This is the inner tube of a drone's arm, from the body to the folding hinge. Distances run along the arm from the aircraft's centre.

The body holds the tube between 91 and 160, in a bed and clamp cut for an octagon 35 mm across flats with flats on top and at the sides. A stop limits its inner end at 88. A 2.9 mm retaining screw comes down from above at 128.

The hinge's socket is also octagonal, 35.3 mm between its ribs, and ends at 334. Its M3 screws enter both sides at 280 and 310, and the top at 271 and 301; they need threads in the tube. A coiled loom 25.5 mm across lies inside.

The rotor lifts 90 N at 702 and must not twist out of upright. The arm gets wet with spray. We build 12,000 tubes a year.

The bending moment peaks at the clamp's outer screws, at 148: 90 × 0.554 = 50 N·m. An octagon of 35 mm with a 1.2 mm wall has about 20,300 mm⁴, so the stress is 43 MPa. That is low for 6061-T6.

The thin wall is enough for bending but not for threads, since an M3 screw would find little more than two turns in it. As 12,000 a year justify an extrusion die, I thicken the section to 3.2 mm under the top and both side flats, in lands 7 mm wide. Each screw then has six turns. Between the side lands 28.6 mm stays open for the 25.5 mm loom.

The tube is sawn to 246 mm. Its six M3 holes and the 3.1 mm retaining hole are drilled in one jig, so they line up with the hinge. Anodising protects it from the spray.

The model, in FreeCAD:

```python
"""Stub, along x from its inner end, which lies 88 from the aircraft's centre; z is up. The hinge's screws count from its pivot, at 331 from that centre."""

import math
import FreeCAD as App
import Part
from FreeCAD import Vector

RETAINER_X = 128
STUB_AF, STUB_WALL, STUB_START, STUB_END = 35, 1.2, 88, 334
LAND_T, LAND_W = 3.2, 7  # the stub's wall where it is tapped
PIVOT_R = 331
SIDE_SCREWS_X, TOP_SCREWS_X = (-51, -21), (-60, -30)
X, Y, Z = Vector(1, 0, 0), Vector(0, 1, 0), Vector(0, 0, 1)


def polar(r, angle):
    return r * math.cos(math.radians(angle)), r * math.sin(math.radians(angle))


def octagon(across_flats, r=0):
    return [(*polar(across_flats / 2 / math.cos(math.pi / 8), 22.5 + 45 * k), r) for k in range(8)]


def outline(points):
    """A closed face at x = 0 through points (y, z, corner radius)."""
    corners, edges = [], []
    for k, (y, z, r) in enumerate(points):
        at = Vector(0, y, z)
        if not r:
            corners.append((at, None, at))
            continue
        back, ahead = ((Vector(0, *points[(k + step) % len(points)][:2]) - at).normalize() for step in (-1, 1))
        half = back.getAngle(ahead) / 2
        reach = r / math.tan(half)
        middle = at + (back + ahead).normalize() * (r / math.sin(half) - r)
        corners.append((at + back * reach, middle, at + ahead * reach))
    for k, (start, middle, end) in enumerate(corners):
        edges.append(Part.LineSegment(corners[k - 1][2], start).toShape())
        if middle is not None:
            edges.append(Part.Arc(start, middle, end).toShape())
    return Part.Face(Part.Wire(edges))


def prism(points, length):
    return outline(points).extrude(X * length)


def stub_bore():
    """An octagon with a land under the top and each side."""
    corners, bore = octagon(STUB_AF - 2 * STUB_WALL, 0.8), []
    for k, corner in enumerate(corners):
        if k in (0, 2, 4):
            wall, land = STUB_AF / 2 - STUB_WALL, STUB_AF / 2 - LAND_T
            steps = [(wall, -LAND_W / 2 - 1), (land, -LAND_W / 2), (land, LAND_W / 2), (wall, LAND_W / 2 + 1)]
            turn = App.Rotation(X, 45 * k)
            for step in steps:
                p = turn.multVec(Vector(0, *step))
                bore.append((p.y, p.z, 0))
        bore.append(corner)
    return bore


def stub_screws():
    """The mouths and ways of the stub's six M3 holes."""
    sides = [(x, way) for x in SIDE_SCREWS_X for way in (Y, -Y)] + [(x, -Z) for x in TOP_SCREWS_X]
    return [(X * (PIVOT_R + x - STUB_START) - way * (STUB_AF / 2), way) for x, way in sides]


stub = prism(octagon(STUB_AF, 2), STUB_END - STUB_START)
stub = stub.cut(prism(stub_bore(), STUB_END - STUB_START))
holes = [Part.makeCylinder(3 / 2, LAND_T, at, way) for at, way in stub_screws()]
holes.append(Part.makeCylinder(3.1 / 2, LAND_T, Vector(RETAINER_X - STUB_START, 0, STUB_AF / 2), -Z))
stub = stub.cut(holes)

result = stub
Part.show(result)
```
